A robotic mower's battery, motors and board sit in an open box that needs a rainproof lid, 4,000 a year. In mm from the ground under the blade axis, x forward, z up, the box's rim is 2.5 wide at z 116, x −132 to 115, y ±94, corners 8, and takes a foam seal 4×4 that is to be squeezed to 2.7; screw bosses stand outside it at (122.5/−139.5,0/±70,113) and inside it at (−12,±83,125). Under the lid a motor 58 across ends in a shaft tip at z 161 on the axis, and a 70×140 battery at x −85 reaches z 121 and is held down by a 6 mm foam pad; an M12 connector goes at (−30,−60), a 12 mm vent membrane at (34,42), and the outer cover, with two pegs that grip a cable under it, leaves about z 174 over the middle.

The lid has to press evenly on a long foam seal with only eight screws, so stiffness decides its shape. It is moulded in PA6-GF30 with a 2.5 mm roof and skirts of about 2 mm.

A channel round the edge holds the foam, and its roof lies 2.7 mm above the rim. The outer skirt reaches down past the joint to z 113, so rain drips off outside.

Six screws sit in ears beyond the ends. Each long side has only one, in the middle, so a rib 12 mm high runs along it and carries the foam's push to the screws. The long sides' two screws go through the roof inside the foam, so each needs a rubber sealing washer, 8 mm across and 1.5 thick, under its head. Two lower ribs, 7 mm high, back the roof where the battery's pad pushes up.

The roof is at z 127.5, which squeezes the pad by 2 mm. Only the motor needs more height, so a dome 84 mm across rises to z 168. Its inside clears the shaft by 4.5 mm.

The part in build123d (millimetres):

```python
"""Inner cover."""

import math
from build123d import *

TUB_Y = 94
RIM_Z = 116
BOX_ENDS, BOX_CORNER, RIM_T = (-132, 115), 8, 2.5  # the sealed room
LID_SCREWS, LID_BOSS_Z = [(x, y) for x in (BOX_ENDS[0] - 7.5, BOX_ENDS[1] + 7.5) for y in (-70, 0, 70)], 113
PILLARS = [(-12, -83), (-12, 83)]
LID_WALL, LID_Z, DOME_D, DOME_Z = 2.5, 127.5, 84, 168
ROOF_Z = LID_Z - LID_WALL
LID_GASKET_W, LID_GASKET_T, LID_SQUEEZE = 4, 4, 1.3  # closed-cell foam
LID_RIB_Y, LID_RIB_H, CROSS_RIBS, CROSS_RIB_H = 75, 12, (-100, -70), 7
VENT_AT = (34, 42)
VENT_HOLE = 6
LOOM_AT = (-30, -60)
LOOM_THREAD = 12


def tan(degrees):
    return math.tan(math.radians(degrees))


def profile(*points, plane=Plane.XZ):
    """A closed outline; a point with a third number is rounded to that radius."""
    with BuildSketch(plane) as sketch:
        with BuildLine():
            Polyline(*(p[:2] for p in points), close=True)
        make_face()
        for p in points:
            if len(p) > 2:
                fillet(sketch.vertices().sort_by_distance(p[:2])[0], p[2])
    return sketch.sketch


def rounded(length, width, radius, z=0, at=(0, 0)):
    with BuildSketch(Plane.XY.offset(z)) as sketch:
        with Locations(at):
            RectangleRounded(length, width, radius)
    return sketch.sketch


def turned(*points):
    """A round body about z, from its half section."""
    with BuildPart() as part:
        revolve(profile(*points), Axis.Z)
    return part.part


def rib(length, thick, root, tip, draft=0.75):
    with BuildPart() as part:
        grow = 2 * abs(tip - root) * tan(draft)
        with BuildSketch(Plane.XY.offset(root)):
            Rectangle(length + grow, thick + grow)
        with BuildSketch(Plane.XY.offset(tip)):
            Rectangle(length, thick)
        loft(ruled=True)
    return part.part


def box_outline(z, grow, longer=0):
    """The rim of the sealed room, grown all round."""
    return rounded(BOX_ENDS[1] - BOX_ENDS[0] + 2 * (grow + longer), 2 * (TUB_Y + grow), BOX_CORNER + grow, z, (sum(BOX_ENDS) / 2, 0))


GROOVE_Z = RIM_Z + LID_GASKET_T - LID_SQUEEZE
GASKET_OUT = (LID_GASKET_W - RIM_T) / 2
GASKET_IN = GASKET_OUT - LID_GASKET_W
EAR_T = 3

out, inner, flange, roof = GASKET_OUT + 0.3, GASKET_IN - 0.3, GROOVE_Z + LID_WALL, ROOF_Z
with BuildPart() as lid:
    loft([box_outline(LID_BOSS_Z, out + 2.3), box_outline(flange, out + 2.1)], ruled=True)
    loft([box_outline(flange, inner - 0.2), box_outline(LID_Z, inner - 0.8)], ruled=True)
    fillet(lid.edges().group_by(Axis.Z)[-1], 2.5)
    add(turned((0, LID_Z), (DOME_D / 2, LID_Z), (DOME_D / 2 - 2, DOME_Z, 10), (0, DOME_Z)))
    loft([box_outline(LID_BOSS_Z, out + 0.1), box_outline(GROOVE_Z, out)], ruled=True, mode=Mode.SUBTRACT)
    loft([box_outline(LID_BOSS_Z, inner - 0.1), box_outline(GROOVE_Z, inner)], ruled=True)
    loft([box_outline(LID_BOSS_Z, inner - 2.2), box_outline(roof, inner - 3.1)], ruled=True, mode=Mode.SUBTRACT)
    add(turned((0, roof), (DOME_D / 2 - LID_WALL + 0.1, roof), (DOME_D / 2 - 2 - LID_WALL, DOME_Z - LID_WALL, 10 - LID_WALL), (0, DOME_Z - LID_WALL)), mode=Mode.SUBTRACT)
    for x, y in LID_SCREWS:
        with BuildSketch(Plane.XY.offset(LID_BOSS_Z)):
            with Locations(Location((x, y), 180 * (x > 0))):
                Circle(4.5)
                Rectangle(5, 9, align=(Align.MIN, Align.CENTER))
                Circle(1.95, mode=Mode.SUBTRACT)
        extrude(amount=EAR_T)
    for s in (-1, 1):  # ribs carry the gasket's push to the screws
        add(Pos(sum(BOX_ENDS) / 2, s * LID_RIB_Y) * rib(BOX_ENDS[1] - BOX_ENDS[0] - 2 * BOX_CORNER - 16, 1.5, LID_Z, LID_Z + LID_RIB_H))
    for x in CROSS_RIBS:  # and these that of the battery pad
        add(Pos(x, 0) * rib(1.5, 2 * LID_RIB_Y, LID_Z, LID_Z + CROSS_RIB_H))
    for at, d in ((LOOM_AT, LOOM_THREAD + 0.3), (VENT_AT, VENT_HOLE), *((at, 3.9) for at in PILLARS)):
        with Locations((*at, LID_Z)):
            Hole(d / 2, LID_WALL)

result = lid.part
```
